- Carries a camera pod on each side of a column and tilts both. Datum: column's centre; distances run outward.
- Bearings: 25 × 37 × 7, from 79 to 86 each side. They locate the shaft.
- Column: a stub on each side, bore 25.2, makes a flame path with the shaft from 52 to 78, where this must be unbroken. A lip seal runs on the shaft from 88.5 to 95.5.
- Pod necks: bore 25 from 97 to 128, then 22 to 144, where an M8 set screw at 136, from behind, holds them. Each needs an O-ring near its mouth at 97 and 25 mm of unbroken flame path behind it, diametral gap under 0.1.
- Gear wheel: bore 25, on one side between 16 and 46, with a 6 × 6 × 16 key. The key can only go in beside the wheel, and a set screw in the wheel's hub then holds it.
- Leads: three of 3 mm to each pod, with plugs of 6 × 3.2, entering from above inside the column and potted at the ends.
- Load: 12 kg a pod with extra instruments, 160 out; 16 N m.
- Rain at the necks; 60 a year.

Leads and bearings size this shaft, not strength. A pod's 118 N acts about 78 mm outside its bearing, and at the cable slot, the weakest section, that bends the shaft with only about 10 N/mm². The 16 N m, even if all of it passed this slit section, would add about 30 N/mm² of shear. Together they equal about 53 N/mm² of tension, and 304 yields at about 205. So 304 will do, and it does not rust at the necks.

It is turned to 24.98 mm, 288 long, and bored 13 for three leads and their potting. Each end steps down to 22 at 128, a shoulder for the pod. Between the O-ring groove and that shoulder lie 25.8 mm of plain fit. A flat sunk 1 mm at 136 keeps the set screw from sliding out. Circlip grooves outside both bearings hold the shaft endways.

Two slots are milled on top, and end at 44 and 38, short of the column's flame paths. One, 36 × 9, opens into the bore for leads and plugs. The keyseat is 42 long for a 16 mm key, so the key drops in beside the wheel and slides home. It leaves 2.5 mm of wall over the bore.

CAD program (build123d, mm):

```python
"""Tilt shaft. Hollow; the pods' cables enter by the slot on top. z runs along it from the column's centre, toward the gear wheel's side; x points up, and y forward.
Each end, from the column outward: O-ring, flame path, shoulder, a sunk flat for the set screw"""

from build123d import *

EDGE = 0.5
LEAD = 1
FLAME_PATH = 25
SLIP_FIT = 0.02
GROOVE_W = 2.65
GROOVE_DEEP = 1.45
RING_LAND = 2
SPIGOT_L = FLAME_PATH + 6  # with its O-ring and its lead-in
KEY_W = 6
KEY_SUNK = 3.5
GEAR_BORE = 25
CABLE_BORE = 13
TILT_BEARING_X = 79
TILT_BEARING_W = 7
CLIP_GROOVE_D = 23.9
CLIP_GROOVE_W = 1.3
CLIP_X = TILT_BEARING_X + TILT_BEARING_W + 0.1
NECK_IN = 97
NECK_SHOULDER, NECK_OUT, NECK_END_D, NECK_SCREW_X, FLAT_DEEP, FLAT_L = NECK_IN + SPIGOT_L, 144, 22, 136, 1, 10
TILT_KEY_SEAT, TILT_CABLE_SLOT, TILT_CABLE_SLOT_W = (-4, 38), (-44, -8), 9
X, Y, Z = Vector(1, 0, 0), Vector(0, 1, 0), Vector(0, 0, 1)


def at(origin, z=Z, x=None):
    """A place whose own z, and x, point these ways."""
    z = Vector(z)
    return Location(Plane(origin, x_dir=x or (Y if abs(z.normalized().X) > 0.9 else X), z_dir=z))


def section(*corners):
    """Half the section of a round piece, on XZ: corners are (diameter, z) or (diameter, z, chamfer)."""
    places, points = [Vector(c[0] / 2, c[1]) for c in corners], []
    for k, (corner, here) in enumerate(zip(corners, places)):
        beside = (places[k - 1], places[(k + 1) % len(places)])
        points += [here + (other - here).normalized() * corner[2] for other in beside] if len(corner) > 2 else [here]
    with BuildSketch(Plane.XZ) as sketch:
        Polygon(*points, align=None)
    return sketch.sketch


def groove(d, z, way=1, width=GROOVE_W, deep=GROOVE_DEEP):
    """The corners of a groove in a section that passes it toward way."""
    return (d, z), (d - 2 * deep, z), (d - 2 * deep, z + way * width), (d, z + way * width)


def slot_on(place, length, width):
    """A slot with round ends on the plane of a place."""
    with BuildSketch(Plane(place)) as sketch:
        SlotOverall(length, width)
    return sketch.sketch


d, end = GEAR_BORE - SLIP_FIT, NECK_END_D - SLIP_FIT
half = [*groove(d, CLIP_X, 1, CLIP_GROOVE_W, (d - CLIP_GROOVE_D) / 2), *groove(d, NECK_IN + RING_LAND), (d, NECK_SHOULDER, EDGE), (end, NECK_SHOULDER), (end, NECK_OUT, EDGE), (CABLE_BORE, NECK_OUT, LEAD)]
with BuildPart() as part:
    revolve(section(*[(c[0], -c[1], *c[2:]) for c in half[::-1]], *half), Axis.Z)
    for (low, high), width, deep in ((TILT_KEY_SEAT, KEY_W, KEY_SUNK), (TILT_CABLE_SLOT, TILT_CABLE_SLOT_W, GEAR_BORE / 2)):
        extrude(slot_on(at((GEAR_BORE / 2, 0, (low + high) / 2), X, Z), high - low, width), -deep, mode=Mode.SUBTRACT)
    with Locations(*[(0, -NECK_END_D / 2, s * NECK_SCREW_X) for s in (-1, 1)]):
        Box(NECK_END_D, 2 * FLAT_DEEP, FLAT_L, mode=Mode.SUBTRACT)

result = part.part
```
